The deck of a benchtop pipetting robot rests on a rectangular frame, and this member joins the front and rear corners on each side. It fits between two 40 mm corner cubes that stand 396 mm apart, each holding it by one central M8 screw that enters 12 mm. Measured from the front end, M5 screws come down through the deck at 52 and 212, and through a post's foot at 274, 337 and 373; they reach 9 to 10 into this member. Rubber pads of 34 x 70 are stuck underneath at 37 and 359. The front foot screw can pull up with 500 N. We need 300 a year, for lab air and wiping with alcohol.

All five screws on top lie on one line, so a slot serves them better than five tapped holes: T-nuts, 18 long, slide in from the end and find their own places. That makes this a length of 40 x 40 frame profile in 6063, sawn to 396 and powder coated.

The slot's lips are 4 mm thick. Under 500 N each side of the nut carries 250 N, about 2.5 mm from the lip's root: 250 × 2.5 / (18 × 4² / 6) = 13 MPa, which is little for this alloy. The profile has slots above and below only, so the outer side is smooth and easy to wipe. The pads bond to the flats on both sides of the lower slot. At each end the core is tapped M8, 16 deep, which leaves 4 mm beyond the screw's tip.

The model, in CadQuery:

```python
"""Side rail, lying along x with z up. The origin is on its axis at mid-length, so the front end is at x = -198."""

import cadquery as cq

DEPTH = 476
PROFILE, PROFILE_R, PROFILE_WALL = 40, 2.5, 4.5
SLOT, SLOT_LIP, SLOT_ROOM, SLOT_DEPTH, CORE = 8.2, 4, 16, 12, 6.8  # 40 x 40 frame profile with 8 mm slots and an M8 core
HALF, CORE_THREAD = PROFILE / 2, 16

length = DEPTH - 2 * PROFILE


def bar(points, radius):
    """A polygon in y and z, run the length of the rail, with its long edges rounded."""
    return (
        cq.Workplane("YZ", origin=(-length / 2, 0, 0))
        .polyline(points)
        .close()
        .extrude(length)
        .edges("|X")
        .fillet(radius)
    )


def frame_profile():
    """The frame profile: smooth on both sides, a slot above and below, a core and two chambers."""
    inner = HALF - PROFILE_WALL
    lip, root = HALF - SLOT_LIP, HALF - SLOT_DEPTH
    room = bar(
        [
            (SLOT_ROOM / 2, lip),
            (SLOT_ROOM / 2, root + 2.5),
            (SLOT_ROOM / 2 - 2.5, root),
            (-SLOT_ROOM / 2 + 2.5, root),
            (-SLOT_ROOM / 2, root + 2.5),
            (-SLOT_ROOM / 2, lip),
        ],
        0.5,
    )
    mouth = (
        cq.Workplane("XY", origin=(0, 0, lip - 1))
        .box(length, SLOT, SLOT_LIP + 1, centered=(True, True, False))
    )
    slot = room.union(mouth)
    chamber = bar(
        [(inner, inner), (11, inner), (11, 9), (7, 5), (7, -5), (11, -9), (11, -inner), (inner, -inner)],
        1,
    )
    return (
        cq.Workplane("XY")
        .box(length, PROFILE, PROFILE)
        .edges("|X")
        .fillet(PROFILE_R)
        .faces(">X")
        .workplane(origin=(0, 0, 0))
        .hole(CORE)
        .cut(slot)
        .cut(slot.mirror("XY"))
        .cut(chamber)
        .cut(chamber.mirror("XZ"))
    )


part = frame_profile()
for end in ("<X", ">X"):
    part = part.faces(end).workplane(origin=(0, 0, 0)).hole(8, CORE_THREAD)

result = part
```
